A robot joint has a lead running through its middle. This tube keeps the lead away from the spinning motor, keeps grease in the gear, and carries the output's angle back to an encoder. Heights are from the front face of the hub that holds it.

1. Hub: Ø20 bore from 0 to 13.2, a permanent fit. In front of it there is a recess of Ø23, 1.5 mm deep.
2. Gear cup: Ø20 bore from 13.2 to 18.5, to be centred within 0.01 mm of play.
3. Rubber lip seal for a 19 mm shaft, from 42.7 to 46.7. It spins round the tube at up to 2,400 rpm.
4. Motor shaft: 20.5 mm bore from 46.7 to 96.
5. Encoder ring: M18 × 0.5 thread, seated on the tube's end at 99.6.
6. The tube is pressed into the hub from the front, encoder end first. All the other parts then go on from the encoder's end.
7. The 5.7 mm lead lies inside in slack turns and needs at least 15 mm.
8. Needed: 1,200 a year.

The seal's lip rubs at π × 0.019 × 40 = 2.4 m/s, which would soon groove soft steel. So the tube is turned from 16MnCr5, case-hardened at the seal's track and ground there.

Since everything goes on from one end, the diameters only step down: Ø20.03 for the press fit, Ø19.99 for the gear cup, Ø18.97 for the seal and Ø18 for the rest. The first three are ground in one holding, so they run true to each other. The seal passes loosely over the Ø18 length, then rides up a 15° cone onto its track, which runs 1.5 mm past it.

The bore is 16 mm. That leaves a 1 mm wall over the long rear part, which carries only the encoder ring. A Ø22 collar, 1 mm thick, stops the tube against the hub's front face and fits the recess there.

CAD program (build123d, mm):

```python
"""Large cable tube. The hub's front face, the brief's datum, lies at z = 7 here; +z leads to the encoder."""

import math
from collections import namedtuple
from build123d import *

Bolts = namedtuple("Bolts", "count m length circle start", defaults=(0, 0))
SLIP = 0.03
WIDE_SLIP = 0.12
REGISTER = 0.01  # the play of the pilots that centre the gear's three parts on each other; this tube's is ground
GAP = 1  # between the end face of a drive's housing and its output flange
SHIM = 0.2
WASHER_ROOM = 1
RELIEF, TUBE_COLLAR = 0.5, 1
TRACK_OVERRUN, TRACK_LEAD = 1.5, 15  # the tube's seal track runs this far past the seal, and ends in a cone of this angle
ROTOR_OVERHANG = 0.8
SHIELD_LIP = 1
CODE_LIP = 0.6
NONIUS_GAP = 0.4
CODE_SHIM = 0.4
STANDOFF = 5
READER_T = 1
READER_GAP = 0.5
Ring = namedtuple("Ring", "bore od width")
Lip = namedtuple("Lip", "d height t")
Pin = namedtuple("Pin", "d length radius angle", defaults=(0, 0))
Phase = namedtuple("Phase", "angle r low y high")  # a motor wire: its angle in the notch, r and z of its first bend, y and z of its second
Socket = namedtuple("Socket", "ways pitch x y angle under", defaults=(False,))


def polar(radius, angle):
    return radius * math.cos(math.radians(angle)), radius * math.sin(math.radians(angle))


def board_sockets(bus_ways, bus_x, bus_y, motor_ways, motor_x, side, angle):
    """The bus sockets face each other under the cap's opening; the drive's own leads plug in below the board, each into another housing."""
    return dict(link=Socket(bus_ways, 2, bus_x, -bus_y, 90), tube=Socket(bus_ways, 2, bus_x, bus_y, -90), motor=Socket(motor_ways, 2, motor_x, 0, 0, True),
                brake=Socket(2, 1.5, *polar(side, angle), angle, True), thermistor=Socket(3, 1.5, *polar(side, -angle), -angle, True))


class Drive:
    """The sizes of one joint size, and the heights at which they stack up."""

    def __init__(self, **sizes):
        vars(self).update(sizes)
        self.flange_face = -GAP - self.flange_t
        self.joint_z = (self.flange_face - GAP) / 2 + 0.2
        self.root = self.lip.d / 2 - self.lip.height
        self.bearing_top = self.bearing_z + self.bearing.width
        self.hub_z = self.bearing_z + self.flange_pilot
        self.mounting_z = self.mounting.m + 0.5
        self.parting_z = self.bearing_top - self.gear_spigot[1]
        self.cup_z = self.bearing_top + self.hub_shoulder
        self.spline_top = self.cup_z + self.cup_l
        self.spline_z = self.spline_top - self.spline_w
        self.shaft_z = self.spline_top - self.wave_pilot - 0.3
        self.washer_z = self.spline_top + self.front_lip
        self.front_z = self.washer_z + WASHER_ROOM
        self.front_top = self.front_z + self.front.width
        self.wall_top = self.spline_top + self.case_wall
        self.stack_z = self.wall_top + 1 + self.winding
        self.rotor_z, self.rotor_top = self.stack_z - ROTOR_OVERHANG, self.stack_z + self.stack + ROTOR_OVERHANG
        self.winding_top = self.stack_z + self.stack + self.winding
        self.shield_z = self.winding_top + 1
        self.boss_z = self.rotor_top + RELIEF
        self.rear_z = self.boss_z + SHIELD_LIP
        self.rear_top = self.rear_z + self.rear.width
        self.retainer_z = self.rear_top + SHIM
        self.brake_z = self.retainer_z + self.retainer_t
        self.shield_t = self.brake_z - self.shield_z
        self.brake_top = self.brake_z + self.brake_l
        self.board_z = self.brake_top + STANDOFF
        self.code_top, self.nonius_top = self.board_z - READER_T - READER_GAP, self.board_z - READER_T - NONIUS_GAP
        self.tube_top = self.nonius_top - CODE_LIP - CODE_SHIM
        self.code_z, self.shaft_top = self.brake_top - 5, self.brake_top - 1
        self.case_top = self.brake_z + 1 if self.shield_radial else self.shield_z + 1.5


LARGE = Drive(  # J1 to J3
    name="Large", joints=(0, 1, 2), skin_d=114, wall=4.5, mouth_d=108, mouth_depth=22, throat_d=92, collar=14,
    lip=Lip(92, 2, 2.2), flange_t=9, flange_pilot=3, opening_d=70, coupling=Bolts(2, 4, 16, 102), coupling_seat=7, dowel=Pin(5, 10, 39.5), dowel_seat=7,
    mounting=Bolts(12, 4, 25, 100, 15), closing=Bolts(4, 3, 16, 100), mounting_pin=Pin(3, 8, 50, 30), output=Bolts(8, 6, 20, 40, 22.5), output_sunk=6.5,
    bearing=Ring(50, 80, 13), bearing_z=4, rollers=(64.3, 4.9), seal=Ring(60, 72, 3.5), hub_shoulder=3.2,
    gear=25, ratio=120, cup_d=63, cup_l=31.8, cup_wall=0.8, boss=Ring(20, 40, 5.3), clamp_t=2, cup_bolts=Bolts(8, 6, 16, 30),
    spline_d=85, spline_w=10, spline_bolts=Bolts(16, 4, 35, 75), spline_pin=Pin(4, 20), pin_seat=3.5, spline_grip=5.5, wave_pilot=2, wave_bolts=Bolts(6, 3, 12, 33.5),
    gear_case_d=91, gear_spigot=(87, 4), case_d=91, case_spigot=4, case_wall=6, cord=1.5,
    stator_d=85, stack=15, winding=5.5, stator_bore=63, stator_rim=2.2, rotor_bore=51, wire=2, torque=1.6, amps=9.2,
    phases=(Phase(-3, 41, 96, -8, 97), Phase(0, 42, 94, -8, 95), Phase(3, 40, 96, 0, 100)),
    bearings=(6808, 6806), front=Ring(40, 52, 7), front_lip=2, washer=(0.4, 6, 55), rear=Ring(30, 42, 7), shaft_bore=20.5, brake_seat=(28, 25), code_seat=24,
    shield_d=86, shield_boss=62, shield_radial=True, shield_bolts=Bolts(4, 2.5, 8, 91, 45), notch=9, retainer_d=60, retainer_t=2, retainer_bolts=Bolts(3, 2.5, 8, 49),
    brake_d=60, brake_l=13, brake_disc=3, holding=1.8, coil=7, brake_bolts=Bolts(3, 3, 20, 54, 60), standoffs=(34, -34, 108, -108), stud=6, board_screw=5,
    tube=Ring(16, 19, 0), tube_thread=18, tube_press=0.03, tube_seal=Ring(19, 27, 4), codes=(17, 21.5),
    board=[(-23, 13), (-10.5, 28.5), (-5, 30), (24.5, 30), (42.5, 15)], reader=("iC-MU150", 32, 19), reader_r=13.5, sockets=board_sockets(10, 8, 20.5, 10, 36, 38, 40), bridge=True,
    loop=22, band="#e3e4e3 rubber", cap_screw=(3, 8), boss_d=9.4, lug=6, rated=134, peak=217, speed=120,
    grams=dict(rollers=(157, 113), gear=(210, 84, 126), motor=(189, 180, 120), front=(17, 15), rear=(13, 11), brake=(190, 18), codes=(12, 10), seal=6, tube_seal=3, standoff=1.2, washer=0.9))


def drill(*sets):
    """Cuts sets of holes into the part that is being built."""
    for h in sets:
        floor = h.depth + 0.8 * h.through
        steps = [(h.d / 2, floor)]
        if h.m:
            steps = [(h.m / 2, floor)] if h.through else [(h.m / 2, h.thread), (h.d / 2, h.thread), *steps]
        if h.counterbore:
            steps = [(h.counterbore / 2, h.sunk), (steps[0][0], h.sunk), *steps]
        if h.cone:
            steps = [(h.cone / 2, 0), (h.d / 2, (h.cone - h.d) / 2), *steps]
        tool = lathed([(0, 0.3), (steps[0][0], 0.3), *[(r, -z) for r, z in steps], (0, -floor)])
        with Locations(*h.places):
            add(tool, mode=Mode.SUBTRACT)


def broken(outline):
    """An outline of corners (r, z) or (r, z, chamfer), with its chamfers cut."""
    points = []
    for last, corner, following in zip([outline[-1], *outline], outline, [*outline[1:], outline[0]]):
        here = Vector(*corner[:2])
        ends = [here + (Vector(*p[:2]) - here).normalized() * corner[2] for p in (last, following)] if len(corner) > 2 else [here]
        points += [(round(p.X, 4), round(p.Y, 4)) for p in ends]
    return [p for p, q in zip(points, [*points[1:], points[0]]) if p != q]


def half_section(outline):
    return Face(Wire.make_polygon([(r, 0, z) for r, z in broken(outline)]))


def lathed(outline):
    return Solid.revolve(half_section(outline), 360, Axis.Z)


def slip(d):
    """The radius of a pilot for a bore of this diameter."""
    return (d - (WIDE_SLIP if d > 95 else SLIP)) / 2


def register(d):
    """The radius of a pilot that centres a part of the gear."""
    return (d - REGISTER) / 2


def tube_seats(s):
    """The corners (r, z) of what is ground in one holding: the press seat, the flexspline's pilot and the seal's track."""
    tight, pilot, track, boss_top = (s.boss.bore + s.tube_press) / 2, register(s.boss.bore), slip(s.tube.od), s.cup_z + s.boss.width
    return [(tight, s.hub_z), (tight, s.cup_z - 1), (pilot, s.cup_z), (pilot, boss_top), (track, boss_top + 1), (track, s.shaft_z + s.tube_seal.width + TRACK_OVERRUN)]


def tube_outline(s):
    """Pressed into the hub with retaining compound, it centres the flexspline and brings the output's angle back to the board.
    The seal's lip passes clear over thread and sleeve, and rides up a cone onto its track, which is case-hardened to 58 HRC and plunge-ground to Ra 0.4."""
    bore, collar, sleeve, end, (track, track_end) = s.tube.bore / 2, s.boss.bore / 2 + TUBE_COLLAR, s.tube_thread / 2, s.tube_top, tube_seats(s)[-1]
    cone = round((track - sleeve) / math.tan(math.radians(TRACK_LEAD)), 1)
    return [(bore, s.hub_z - TUBE_COLLAR), (collar, s.hub_z - TUBE_COLLAR), (collar, s.hub_z), *tube_seats(s), (sleeve, track_end + cone), (sleeve, end, 0.3), (bore, end)]


s = LARGE
outline = tube_outline(s)
holes = ()

with BuildPart() as piece:
    revolve(half_section(outline), Axis.Z)
    drill(*holes)

result = piece.part
```
